Three equal hinges carry the door of an indoor steel cabinet, and they must also stop it, since there is no stay. Design the cabinet's half of a hinge.

All places are from the axis of its 6 mm pin.

- Cabinet rim: 1.5 mm steel, 15 behind the axis, from 10.5 outboard to 15.5 inboard. It has two 3.3 mm locating holes, 22 apart along the pin and 2 outboard.
- Door: two ears hold the pin, 35.2 apart inside. Between them the door's flange sweeps round the back of the pin, in a band from 8 to 11 from the axis. At 108.5 degrees its edge must stop 8.2 inboard and 7.3 behind.
- Earth: the door has no earth lead. Only the zinc-plated hinge pins bond it to the cabinet, so they must touch bare steel in the bores.

Someone may lean on the open door. Design for 150 N at 448 from the pins: 150 x 0.448 / 3 = 22.4 N m a hinge.

Yearly need: 3,000.

The stop is only 11 mm from the pin, so the forces are high. I fold the leaf back over its own foot and let the flange's edge run into that fold. The fold's curve pushes back with a lever of 8.3, so it sees 22.4 / 0.0083 = 2.7 kN.

The leaf is 3 mm S355, laser cut, bent and curled. Across its 34 width the full plastic moment is 34 x 3² / 4 x 355 = 27 N m; 2 mm would give 12. The outer fibres yield earlier, so the remaining set has to be tested.

Two knuckles, each 11 long, curl round the pin with a 6.3 bore. The window between them ends 6.5 from the axis, so the arm keeps its full width at the stop. The foot's top is 12 behind the axis and clears the flange by 1.

Two 3.3 mm holes locate the foot for welding; powder coat follows, with the bores masked, since the pins earth the door through them.

CAD program (CadQuery, mm):

```python
"""Body leaf. Its foot lies across the left rim, and its arm folds back to two knuckles; the fold cradles the edge of the open door's flange. The pin's axis is y."""

from math import asin, atan2, cos, degrees, hypot, radians, sin, sqrt
import cadquery as cq

DEPTH = 130
END_PILOT = 3.3
DOOR_WIDTH = 458
DOOR_DEPTH = 20
DOOR_FLANGE = 18  # at the hinges and both ends, where it swings past the rim
NOTCH_DEPTH = 4
DOOR_GAP = 3.5
DOOR_H = DEPTH + DOOR_GAP + DOOR_DEPTH
DOOR_OPEN = 108.5
HINGE_X = -219.5
HINGE_H = 145
HINGE_BORE = 6.3
LEAF_LENGTH, LEAF_THICK, LEAF_BEND = 34, 3, 4.2  # thicker than the sheet, since the open door stops on them
KNUCKLE, CURL, LEAF_WINDOW = 11, 270, 6.5  # the window ends short of the stop, where the arm is bent most
LEAF_TOE = 7  # the foot runs past the pin, to the side wall
JIG_HOLE, JIG_HOLE_PITCH, JIG_HOLE_OFFSET = END_PILOT, 22, -2  # through foot and rim, for the pins of the welding jig
NOTCH_EDGE = (-DOOR_WIDTH / 2 - HINGE_X, DOOR_H - DOOR_FLANGE + NOTCH_DEPTH - HINGE_H)  # from the pin, with the door shut


def polar(radius, angle, origin=(0, 0)):
    """The point at this radius and angle, in degrees, about the origin."""
    return origin[0] + radius * cos(radians(angle)), origin[1] + radius * sin(radians(angle))


bore, outside, sole = HINGE_BORE / 2, HINGE_BORE / 2 + LEAF_THICK, DEPTH - HINGE_H
stop = polar(hypot(*NOTCH_EDGE), degrees(atan2(NOTCH_EDGE[1], NOTCH_EDGE[0])) + DOOR_OPEN)
level = sole + LEAF_THICK + LEAF_BEND
centre = (stop[0] - sqrt(LEAF_BEND ** 2 - (stop[1] - level) ** 2), level)
slope = degrees(asin((bore - LEAF_BEND) / hypot(*centre)) - atan2(centre[1], centre[0]))
start = 90 - slope  # where the arm runs into the curl, and also where the bend ends
middle = (start - 90) / 2  # of the bend

leaf = (
    cq.Workplane("XZ")
    .moveTo(-LEAF_TOE, sole)
    .lineTo(centre[0], sole)
    .threePointArc(polar(LEAF_BEND + LEAF_THICK, middle, centre), polar(LEAF_BEND + LEAF_THICK, start, centre))
    .lineTo(*polar(outside, start))
    .threePointArc(polar(outside, start + CURL / 2), polar(outside, start + CURL))
    .lineTo(*polar(bore, start + CURL))
    .threePointArc(polar(bore, start + CURL / 2), polar(bore, start))
    .lineTo(*polar(LEAF_BEND, start, centre))
    .threePointArc(polar(LEAF_BEND, middle, centre), (centre[0], sole + LEAF_THICK))
    .lineTo(-LEAF_TOE, sole + LEAF_THICK)
    .close()
    .extrude(LEAF_LENGTH / 2, both=True)
)

window = (
    cq.Workplane("XY")
    .box(2 * LEAF_WINDOW, LEAF_LENGTH - 2 * KNUCKLE, 2 * LEAF_WINDOW)
    .rotate((0, 0, 0), (0, 1, 0), slope)
)
jig_holes = (
    cq.Workplane("XY", origin=(JIG_HOLE_OFFSET, 0, sole))
    .rarray(1, JIG_HOLE_PITCH, 1, 2)
    .circle(JIG_HOLE / 2)
    .extrude(LEAF_THICK)
)

result = leaf.cut(window).cut(jig_holes)
```
